Rain and knocks must be kept off a turntable's tilt motor and brake, which stand out from the side of its yoke. The cover seats on a sleeve's flange, 170 mm across; heights are outward from that face. A spigot 145.9 mm across with an O-ring stands 7 mm high inside it, and six M4 threads lie on a 162 mm circle. The motor is 144 mm across up to 40 mm, and its wires loop over at 63 mm radius, up to 53 mm. The brake, 71 mm across, ends at 59 mm. The end passes people as the yoke turns, and may reach 75 mm at most. It carries no load but its own. 40 a year.

A round cap that seals on an O-ring wants a round, smooth bore, so it is turned from 6061 and painted on the outside only. The bore has just 0.1 mm of play on the spigot, and a coat of paint would fill it.

The bore is 146 mm, which fits the spigot and clears the motor by 1 mm all round. A 1 mm lead-in at its mouth keeps the O-ring from being cut. The wall is 4 mm. The end is 3 mm thick with its inner face at 60 mm, 1 mm beyond the brake, so the whole cover is 63 mm long.

The outer corner is bevelled by 8 mm, because this end sweeps past people. A 146 mm bore taken right to the end would break through that bevel. The bore therefore narrows to 130 mm for its last 9 mm, which leaves about 5 mm of metal there.

The flange is 14 mm thick. The body above it is 154 mm across, just small enough for the M4 heads on their 162 mm circle.

The model, in FreeCAD:

```python
"""Motor cover. Its seat on the sleeve's flange is at z = 9, so each z is 9 mm more than the height over that face."""

import math
import FreeCAD as App
import Part
from FreeCAD import Vector

CLEARANCE = {2: 2.4, 3: 3.4, 4: 4.5, 5: 5.5, 6: 6.6, 8: 9}  # ISO 273 medium
LEAD_IN, SEAL_LEAD = 0.5, 1  # the second where an O-ring goes in


def spaced(count, start=0):
    return [start + k * 360 / count for k in range(count)]


def around(radius, angles, z):
    """Places on a bolt circle."""
    return [Vector(radius * math.cos(math.radians(a)), radius * math.sin(math.radians(a)), z) for a in angles]


CAP_D = 170
SLEEVE_FLANGE = 9
SLEEVE_D = 146
MOTOR_D, MOTOR_FLANGE_TOP, MOTOR_END, MOTOR_BEVEL, MOTOR_BOLT_R = 154, 23, 72, 8, 81
MOTOR_END_T, MOTOR_END_BORE, MOTOR_BORE_TOP = 3, 130, 60
CAP_CHAMFER = 1.5


def half_section():
    """The half section of the cover, x being the radius, with a lead-in on each outside corner."""
    points = [
        (CAP_D / 2 - CAP_CHAMFER, SLEEVE_FLANGE),
        (CAP_D / 2, SLEEVE_FLANGE + CAP_CHAMFER),
        (CAP_D / 2, MOTOR_FLANGE_TOP - LEAD_IN),
        (CAP_D / 2 - LEAD_IN, MOTOR_FLANGE_TOP),
        (MOTOR_D / 2, MOTOR_FLANGE_TOP),
        (MOTOR_D / 2, MOTOR_END - MOTOR_BEVEL),
        (MOTOR_D / 2 - MOTOR_BEVEL, MOTOR_END),
        (0, MOTOR_END),
        (0, MOTOR_END - MOTOR_END_T),
        (MOTOR_END_BORE / 2, MOTOR_END - MOTOR_END_T),
        (MOTOR_END_BORE / 2, MOTOR_BORE_TOP + LEAD_IN),
        (MOTOR_END_BORE / 2 + LEAD_IN, MOTOR_BORE_TOP),
        (SLEEVE_D / 2, MOTOR_BORE_TOP),
        (SLEEVE_D / 2, SLEEVE_FLANGE + SEAL_LEAD),
        (SLEEVE_D / 2 + SEAL_LEAD, SLEEVE_FLANGE),
    ]
    return Part.Face(Part.makePolygon([Vector(x, 0, z) for x, z in points + points[:1]]))


cover = half_section().revolve(Vector(0, 0, 0), Vector(0, 0, 1), 360)
bolt_holes = [Part.makeCylinder(CLEARANCE[4] / 2, MOTOR_FLANGE_TOP - SLEEVE_FLANGE, p)
              for p in around(MOTOR_BOLT_R, spaced(6), SLEEVE_FLANGE)]

result = cover.cut(bolt_holes)
Part.show(result)
```
